A T-shaped receiver antenna stands on a small post at a quadcopter's tail. The pilot sets the post's tilt by hand, and it must stay there in flight.

- The post turns on an M3 screw, which is the datum. One side rubs on a flat plastic face; the screw's lock nut, 5.5 mm across flats and 4 mm high, sits on the other side and must turn with the post.
- Two fixed lugs end the swing. They meet the post's front and rear flanks 9.5 to 14.5 mm from the pivot.
- The antenna's junction is about 4.5 mm wide and 7.5 mm long, and should sit about 25 mm from the pivot. One leg, up to 2.5 mm thick, goes straight up; the other, about 1.6 mm, comes down toward the pivot.
- The ground is 7.7 mm below the pivot.
- The post should bend in a crash, not snap.

1,500 a year. Printing in soft plastic isn't possible.

Bending instead of snapping means polyurethane, and the same material gives a good rubbing face. The post is moulded.

It is 7.6 mm thick and 33 mm long from the pivot. The hub has a radius of 4.8 mm, which clears the ground by 2.9 mm, and straight flanks taper to a tip 6.4 mm wide, so the lugs meet flat faces. The nut sits in a hexagonal pocket 3.3 mm from the rubbing face. That keeps it from turning and hides all of its 4 mm. Tightening the screw sets the friction.

A window centred 24.5 mm up, about 5 x 8 mm, takes the antenna's junction from the front. A 2.6 mm bore leads the upper leg out through the tip, and a 1.6 mm groove holds the lower one.

The window leaves side walls of only about 1.3 mm. That is the weak place: pushed on against a lug with more than about 6 N, the post may fold there. It should spring back, which is to be tested.

The model, in FreeCAD:

```python
"""Antenna mount. Upright along z from its pivot, its front toward -y; its face at x = 0 rubs on the fixed plastic face."""

import math
import FreeCAD as App
import Part
from FreeCAD import Vector

M3_CLEAR = 3.2
DRAFT, CORE_DRAFT = 1, 0.6  # the polyurethane pieces are moulded, not printed
ANTENNA_L = 33
ANTENNA_W = 7.6
ANTENNA_HUB = 4.8
ANTENNA_TIP = 3.2
ANTENNA_WINDOW, ANTENNA_BORE, ANTENNA_GROOVE = (24.5, 5.2, 8), 2.6, (8, 1.6, 4)
ANTENNA_BEVEL = 0.7
ANTENNA_NUT_X, ANTENNA_FLOOR = 3.3, 2  # the seat of its nut, and the floor of its window behind its middle


def profile(x, inset):
    """The mount's outline at x, with each side moved inward by inset."""
    angle = math.atan2(ANTENNA_L, ANTENNA_TIP) - math.acos(ANTENNA_HUB / math.hypot(ANTENNA_TIP, ANTENNA_L))
    radius, top = ANTENNA_HUB - inset, ANTENNA_L - inset
    y, z = radius * math.cos(angle), radius * math.sin(angle)  # where the side touches the hub
    tip = (radius - top * math.sin(angle)) / math.cos(angle)
    hub = Part.Arc(Vector(x, y, z), Vector(x, 0, -radius), Vector(x, -y, z)).toShape()
    sides = Part.makePolygon([Vector(x, -y, z), Vector(x, -tip, top), Vector(x, tip, top), Vector(x, y, z)])
    return Part.Wire([hub] + sides.Edges)


def oblong(at, width, length, y, radius=0):
    """A rectangle around at (x, z), facing the front at y, with its corners rounded if it has a radius."""
    corners = [(1, 1), (-1, 1), (-1, -1), (1, -1)]
    centres = [Vector(at[0] + i * (width / 2 - radius), y, at[1] + k * (length / 2 - radius)) for i, k in corners]
    if not radius:
        return Part.makePolygon(centres + centres[:1])
    arcs = []
    for n, centre in enumerate(centres):
        angles = [math.radians(90 * n + a) for a in (0, 45, 90)]
        arcs.append([centre + Vector(math.cos(a), 0, math.sin(a)) * radius for a in angles])
    edges = []
    for arc, following in zip(arcs, arcs[1:] + arcs[:1]):
        edges.append(Part.Arc(*arc).toShape())
        edges.append(Part.LineSegment(arc[-1], following[0]).toShape())
    return Part.Wire(edges)


def drafted(at, width, length, y, depth, radius=0):
    """A core that widens by its draft on its way from y to the front."""
    by = depth * math.tan(math.radians(CORE_DRAFT))
    floor = oblong(at, width, length, y, radius)
    mouth = oblong(at, width + 2 * by, length + 2 * by, y - depth, radius + by if radius else 0)
    return Part.makeLoft([floor, mouth], True, True)


def hexagon(x, flat):
    """A hexagon at x with a corner on +y, flat from its middle to each side."""
    radius = flat / math.cos(math.radians(30))
    angles = [math.radians(60 * n) for n in range(6)]
    points = [Vector(x, radius * math.cos(a), radius * math.sin(a)) for a in angles]
    return Part.makePolygon(points + points[:1])


def antenna_ways(beyond):
    """The window for a T antenna's junction with the groove for its lower leg, and the bore for its upper leg."""
    (middle, width, length), (start, groove, depth) = ANTENNA_WINDOW, ANTENNA_GROOVE
    window = drafted((-ANTENNA_W / 2, middle), width - 0.2, length, ANTENNA_FLOOR, ANTENNA_FLOOR + ANTENNA_HUB + beyond, 0.8)
    leg = drafted((-ANTENNA_W / 2, (start + middle) / 2), groove, middle - start, depth - ANTENNA_HUB, depth + beyond)
    bottom = middle + length / 2 - 0.5
    height = ANTENNA_L - bottom + beyond
    bore = Part.makeCone(
        ANTENNA_BORE / 2,
        ANTENNA_BORE / 2 + height * math.tan(math.radians(CORE_DRAFT)),
        height,
        Vector(-ANTENNA_W / 2, 0, bottom),
    )
    return window.fuse(leg), bore


cored = True

# the drafted body, with the bevels of both ends drawn into its sections
draft = math.radians(DRAFT)
bevel_x, bevel_in = ANTENNA_BEVEL * math.cos(draft), ANTENNA_BEVEL * math.sin(draft)
narrowing = ANTENNA_W * math.tan(draft)
mount = Part.makeLoft([
    profile(0, ANTENNA_BEVEL),
    profile(-bevel_x, bevel_in),
    profile(-ANTENNA_W + bevel_x, narrowing - bevel_in),
    profile(-ANTENNA_W, narrowing + ANTENNA_BEVEL),
], True, True)

nut = 5.55 / 2  # ISO 10511 M3
mount = mount.cut(Part.makeLoft([
    hexagon(-ANTENNA_NUT_X, nut),
    hexagon(-ANTENNA_NUT_X - ANTENNA_W, nut + ANTENNA_W * math.tan(math.radians(CORE_DRAFT))),
], True, True))
mount = mount.cut(Part.makeCylinder(M3_CLEAR / 2, ANTENNA_W + 2, Vector(1, 0, 0), Vector(-1, 0, 0)))
if cored:
    for way in antenna_ways(1):
        mount = mount.cut(way)

result = mount
Part.show(result)
```
